The air springs of our locomotive's axles give no roll stiffness. Design a torsion bar that gives 3900 N m per radian of body roll at one axle.

Datum: the bar's axis at the track centre. Two split plastic bearings on the axle carrier, each 20 mm long, are centred 182 mm to either side and will be bored to suit you. Drop links from the chassis end in rod-end balls, 9 mm wide with a 6 mm bore. The balls are centred 202.5 mm to either side and 54 mm horizontally from the axis, and their outer faces are free.

The body rolls 3.8° each way and heaves 15 mm each way. Nothing else holds the bar endways. Stones and wet grass may touch it. Two a year.

Roll turns the ends against each other by 405/54 = 7.5 times the roll angle, so the bar itself needs 3900/7.5² = 69 N m per radian. An 8 mm steel rod, 417 mm between its arms, gives 77 before the arms flex.

At 3.8° each link pulls 640 N, which puts 35 N m into the bar: 340 MPa of shear, or about 650 MPa equivalent with the bending at the bearings. Mild steel would take a set, so I use 42CrMo4, bent soft and then hardened to a spring's temper, and painted.

The bends have a 16 mm radius and begin 0.6 mm outside the bearings, which keeps the bar from wandering. Each end is hammered to 3.2 × 15.7 mm and drilled 6.2 mm, so it lies flat on the ball's outer face without a welded eye.

CAD program (CadQuery, mm):

```python
"""Anti-roll bar. Along x; its arms point toward -y."""

import cadquery as cq

CHASSIS_X = 202.5
BAR_D = 8
BAR_ARM = 54
BAR_R = 16
BAR_FLAT, BAR_EYE, BAR_HOLE = (0.4 * BAR_D, 1.96 * BAR_D, 22), 10, 6.2  # each end is hammered flat
LINK_BALL_W = 9
BAR_X = CHASSIS_X + (LINK_BALL_W + BAR_FLAT[0]) / 2

thick, wide, long = BAR_FLAT
tip, taper = -BAR_ARM - BAR_EYE, 1.2 * BAR_D
root = tip + long + taper

path = (
    cq.Workplane("XY")
    .moveTo(-BAR_X, root)
    .lineTo(-BAR_X, -BAR_R)
    .tangentArcPoint((BAR_R, BAR_R))
    .lineTo(BAR_X - BAR_R, 0)
    .tangentArcPoint((BAR_R, -BAR_R))
    .lineTo(BAR_X, root)
)
bar = cq.Workplane("XZ", origin=(-BAR_X, root, 0)).circle(BAR_D / 2).sweep(path)

for x in (-BAR_X, BAR_X):
    neck = (
        cq.Workplane("XZ", origin=(x, root, 0))
        .circle(BAR_D / 2)
        .workplane(offset=taper)
        .rect(thick, wide)
        .loft()
    )
    flat = cq.Workplane("XY", origin=(x, tip + long / 2, 0)).box(thick, long, wide)
    hole = cq.Workplane("YZ", origin=(x, -BAR_ARM, 0)).circle(BAR_HOLE / 2).extrude(thick, both=True)
    bar = bar.union(neck).union(flat).cut(hole)

result = bar
```
